Untrained staff work a 380 V wall breaker through this front cover, 100,000 a year; its handle can stand at OFF over a welded contact, so the contact arms must stay visible, and live parts must be finger-safe. From the panel, centreline and lower end, it meets a base 120 mm wide, 36 mm out, with pole walls at 0 and ±29 mm and screw holes at ±29 mm, 29.5 and 206.5 mm up. Behind it a handle skirt of 35.5 mm radius, pivoted 14.5 mm right, 157.5 mm up and 31 mm out, swings 18° up and 15° down; a 10.6 mm test button, 43.5 mm right and 55 mm up, travels 2.5 mm; three chutes, reaching 43 mm out, release 5 kA arc gas at the top, where lugs on straps 13.5 mm out reach 24.5 mm from the breaker's end.

The cover has to show the contact arms, guard fingers and let arc gas out without bathing the terminals. Clear flame-retardant polycarbonate, injection moulded with 2 mm walls, lets the outer poles' arms be seen whatever the handle says; the handle can hide the middle one.

Two hoods in the handle window are cut to a 35.9 mm radius, which leaves 0.4 mm over the skirt, so the opening stays shut behind the knob. The button runs in an 11.1 mm collar.

Gas leaves through slots up to 2.8 mm wide in the top end wall. A tongue in front of each lug reaches down to 0.3 mm above the strap and shuts the terminal off from that gas; it clears the lug's end by about 0.6 mm. Walls 1.6 mm thick at the root continue the base's pole walls, and ribs 0.1 mm above the chutes keep them down.

The four screw heads sit 13 mm deep in wells. Vents and window lean 3° or more, because the mould's halves shut on each other there.

The model, in CadQuery:

```python
"""Cover."""

import cadquery as cq

DRAFT, PLAY = 0.5, 0.1
SHUT_OFF = 3  # the lean of openings where a mould's halves shut on each other
WIDTH, HEIGHT, PITCH = 120, 236, 29
MID = HEIGHT / 2
BAYS = [(k - 1.5) * PITCH for k in range(4)]
CENTRE = BAYS[2]
PARTITIONS = [-PITCH, 0, PITCH]
WALL = 2
RIM = 36
STEP = 59
FRONT = 66
BEZEL = 68.5
COVER_END = 23.5
ROOM_END = 26.5
STEP_END = 35.5
PARTITION_END = 98
ROOM_WIDTH, WELL_Y, WELL_FLOOR = 114.2, 29.5, 46
CROSS_RIBS, SIDE_RIBS = (123.5, 171.5), (72, 101)
FIBRE = 1
TERMINAL_Y = 17
STRAP_T = 2
STRAP_Z = 11.5
LUG_W = 17
LUG_END = 7.5
CHUTE_W = 16
CHUTE_TOP = 43
LEVER_PIVOT = (157.5, 31)
SKIRT_R = 34
KNOB_Y = 3.25
WINDOW_Y, WINDOW_L, HOODS, HOOD_R = LEVER_PIVOT[0] + KNOB_Y, 32.5, (147.6, 175.2), SKIRT_R + 1.9
BUTTON, BUTTON_TOP, BUTTON_H, BUTTON_TRAVEL, STEM_D, GUIDE_Z = (BAYS[3], 55), 74, 7, 2.5, 4.4, 52


def both_ends(xs, y):
    return [(x, v) for v in (y, HEIGHT - y) for x in xs]


def row(xs, y):
    return [(x, y) for x in xs]


WELLS = both_ends((-PITCH, PITCH), WELL_Y)


def block(spots, w, l, z0, z1, r=0, draft=DRAFT):
    """Drafted pads or pockets, w by l at z0 and narrower at z1; round where l is None."""
    plan = cq.Sketch().circle(w / 2) if l is None else cq.Sketch().rect(w, l)
    if r:
        plan = plan.vertices().fillet(r)
    pad = cq.Workplane("XY").placeSketch(plan).extrude(abs(z1 - z0), taper=draft)
    if z1 < z0:
        pad = pad.rotate((0, 0, 0), (1, 0, 0), 180)
    pad = pad.val()
    return cq.Workplane("XY", origin=(0, 0, z0)).pushPoints(spots).eachpoint(lambda at: pad.moved(at), True)


def post(spots, d, z0, z1, draft=DRAFT):
    return block(spots, d, None, z0, z1, draft=draft)


def bore(spots, d, z0, z1):
    return post(spots, d, z0, z1, 0)


def level(part, z):
    """The edges that lie at height z."""
    return part.edges().filter(
        lambda e: e.BoundingBox().zmin > z - 0.01 and e.BoundingBox().zmax < z + 0.01
    )


def end_wedges(xs, w, z):
    """Wedges in the cover's end walls, from the step down to z. The mould shuts on their leaning backs"""
    return block(both_ends(xs, COVER_END), w, 10, STEP, z).cut(
        block([(0, MID)], WIDTH, HEIGHT - 2 * ROOM_END, RIM, FRONT, draft=SHUT_OFF + DRAFT)
    )


def cover_openings():
    """The handle's window, whose ends slope down to the skirt, and the vents."""
    slopes = (
        cq.Workplane("YZ")
        .polyline([
            (WINDOW_Y - WINDOW_L / 2, BEZEL),
            (HOODS[0] + 9, STEP),
            (HOODS[1] - 1.2, STEP),
            (WINDOW_Y + WINDOW_L / 2, BEZEL),
        ])
        .close()
        .extrude(PITCH)
    )
    return (
        block([(CENTRE, WINDOW_Y)], 12, WINDOW_L + 1, BEZEL, STEP, draft=SHUT_OFF)
        .intersect(slopes)
        .union(end_wedges([x + k * 5.5 for x in BAYS for k in (-1, 0, 1)], 2.8, RIM + WALL))
    )


ceiling = FRONT - WALL
cover = block([(0, MID)], WIDTH, HEIGHT - 2 * COVER_END, RIM, FRONT, r=1)
cover = cover.faces(">Z").edges().fillet(0.5)
cover = cover.cut(block(both_ends([0], STEP_END - 10), WIDTH + 2, 20, FRONT, STEP))
cover = level(cover, STEP).edges("|X").sort(lambda e: e.Center().y)[1:3].fillet(WALL / 2)

room = block([(0, MID)], WIDTH - 2 * WALL, HEIGHT - 2 * ROOM_END, RIM, ceiling)
room = room.cut(block(both_ends([0], STEP_END + WALL - 10), WIDTH, 20, ceiling, STEP - WALL))
room = room.edges().filter(lambda e: e.Center().z > RIM + 1).fillet(WALL / 2)
room = room.cut(end_wedges(BAYS, LUG_W, RIM))

# Ribs round the inside
room = room.cut(block([(0, y) for y in CROSS_RIBS + SIDE_RIBS], WIDTH, 1.8, ceiling, RIM))
room = (
    level(room, ceiling)
    .filter(lambda e: abs(e.Center().x) < 1 and abs(e.Center().y - MID) < 60)
    .fillet(WALL / 4)
)
room = (
    room.union(block([(0, y) for y in CROSS_RIBS], WIDTH - 10, 4, RIM, ceiling - 3))
    .union(block([(0, y) for y in SIDE_RIBS], WIDTH - 10, 4, RIM, ceiling))
    .union(block([(ROOM_WIDTH / 2 - 2, CROSS_RIBS[0])], 5.8, 4, RIM, RIM + 13))
    .union(block([(CENTRE, CROSS_RIBS[1])], PITCH, 5, RIM, ceiling))
)

# Walls between the poles, notched for the crossbar and the trip bar
walls = block([(0, MID)], WIDTH, HEIGHT, ceiling, FRONT).union(
    block(row(PARTITIONS, PARTITION_END + 60), 1.6, 120, ceiling, RIM)
)
walls = (
    level(walls, ceiling)
    .filter(lambda e: MID + 1 < e.Center().y < HEIGHT - ROOM_END)
    .fillet(WALL / 4)
)
room = (
    room.cut(walls)
    .union(block([(0, 143)], 70, 20, RIM, 41.5))
    .union(block([(0, 158.5)], 70, 17, RIM, 50))
)

# Ribs that hold the chutes down
chute_ribs = [x - (-1) ** k * (CHUTE_W + FIBRE) / 2 for k, x in enumerate(BAYS)]
room = room.cut(
    block(row(chute_ribs, HEIGHT - ROOM_END), 1.6, 14, STEP - WALL, CHUTE_TOP + PLAY)
).cut(
    block([(0, HEIGHT - WELL_Y)], PITCH - CHUTE_W - FIBRE, 1.4, STEP - WALL, CHUTE_TOP + PLAY)
)
cover = cover.cut(room)

# Tongues shut the terminals off from the arc gas, which leaves behind the chutes through the vents
cover = cover.union(
    block(
        both_ends(BAYS, ROOM_END - 0.8),
        LUG_W,
        ROOM_END - TERMINAL_Y - LUG_END - 0.4,
        RIM,
        STRAP_Z + STRAP_T + 0.3,
    )
)

# Screw wells, and grooves between the poles
cover = (
    cover.union(post(WELLS, 10.4, STEP - WALL, RIM))
    .cut(post(WELLS, 7.6, STEP, WELL_FLOOR))
    .cut(post(WELLS, 6, RIM, WELL_FLOOR - 3))
    .cut(bore(WELLS, 3.4, WELL_FLOOR - 3, WELL_FLOOR))
    .cut(block(both_ends((-PITCH, PITCH), COVER_END), 4, 8, STEP, WELL_FLOOR))
    .cut(block(both_ends([0], COVER_END), 6, 3.6, STEP, RIM + WALL))
)

# Raised handle window, with two curved ribs and two hoods that close on the handle's skirt
cover = (
    cover.union(block([(CENTRE, WINDOW_Y)], 28, 53.5, FRONT, BEZEL, r=1))
    .cut(block([(CENTRE, WINDOW_Y)], 24.2, 49.5, ceiling, BEZEL - 1.5))
    .union(block(row((CENTRE - 7.8, CENTRE + 7.8), WINDOW_Y), 1.6, 50, BEZEL - 1.5, 50))
)
for y in (HOODS[0] - 1.8, HOODS[1] + 1.8):
    cover = cover.union(block([(CENTRE, y)], 15.6, 3.6, BEZEL - 1.5, 50))
skirt = cq.Workplane("YZ", origin=(CENTRE, *LEVER_PIVOT)).circle(HOOD_R).extrude(20.2 / 2, both=True)
cover = cover.cut(skirt).cut(cover_openings())

# Guide tube of the test button
cover = (
    cover.union(post([BUTTON], 14.4, FRONT, FRONT + 4))
    .union(post([BUTTON], 13.2, ceiling, ceiling - 1.6))
    .union(post([BUTTON], 10.4, ceiling, GUIDE_Z))
    .cut(post([BUTTON], 11.1, FRONT + 4, BUTTON_TOP - BUTTON_H - BUTTON_TRAVEL))
    .cut(post([BUTTON], 7.5, FRONT, GUIDE_Z + WALL))
    .cut(bore([BUTTON], STEM_D + 0.3, GUIDE_Z, GUIDE_Z + WALL))
)

result = cover
```
